A winch post stands on a sheet-metal fork with two ears and a sloping back, and this piece stiffens the fork from inside. The ears' inner faces are 97.6 mm apart; the underside of the back is 19.1 mm above the pivot line at one ear and rises at 28 degrees to 71.0 mm at the other, with 3 mm inside radii at the bends. The post, 31.75 mm in diameter, stands 77.3 mm from the lower ear, and a sideways push of 100 N on the winch brings 70 N m into the fork, whose sheet is 3.04 mm thick and 28 mm wide. M8 nuts, 15 mm across corners, sit on the pivot line inside both ears; 2,400 forks are built a year.

Without help the fork's back would fold. Even half the moment gives 35,000 / 43 = 810 MPa in 3.04 x 28 sheet. A plate on edge under it is far stiffer.

The web fills the space between ears and back, and is welded to them. It is 3.04 mm S235, laser-cut. Its top follows the 28 degree slope, and its corners are rounded by 3 mm to sit in the fork's bends.

The lower edge runs 11 mm above the pivot line, 3.5 mm clear of the nuts. That leaves a depth of 8 mm at the low ear and 60 mm at the high one. The depth grows as the moment does toward the post, so the web alone stays below 90 MPa. It is powder-coated with the post.

The part in FreeCAD (millimetres):

```python
"""Fork web. Stands between the fork's ears, under its back.

x runs along the pivot line, with the lower ear's inner face at -34.3; y is the height above that line.
"""

from math import cos, radians, tan

import FreeCAD as App
import Part
from FreeCAD import Vector

T = 3.04
POST_Y = 43
BRACKET_Y = (-41, 70)
FORK_RISE = 28
FORK_EAR = 20
FORK_PLAY = 0.6
FORK_YS = (BRACKET_Y[0] + 1.5 * T + FORK_PLAY, BRACKET_Y[1] - 1.5 * T - FORK_PLAY)
POST_FOOT = FORK_EAR + (POST_Y - FORK_YS[0]) * tan(radians(FORK_RISE)) + T / 2 / cos(radians(FORK_RISE))

ends = (FORK_YS[0] + T / 2, FORK_YS[1] - T / 2)
tops = [(y, POST_FOOT + (y - POST_Y) * tan(radians(FORK_RISE)) - T / cos(radians(FORK_RISE))) for y in ends]

points = [Vector(x, y, 0) for x, y in [(ends[0], 11), (ends[1], 11), *tops[::-1]]]
web = Part.Face(Part.makePolygon(points + points[:1])).extrude(Vector(0, 0, T))
uprights = [e for e in web.Edges if abs(e.tangentAt(e.FirstParameter).z) > 0.99]

result = web.makeFillet(T, uprights)
Part.show(result)
```
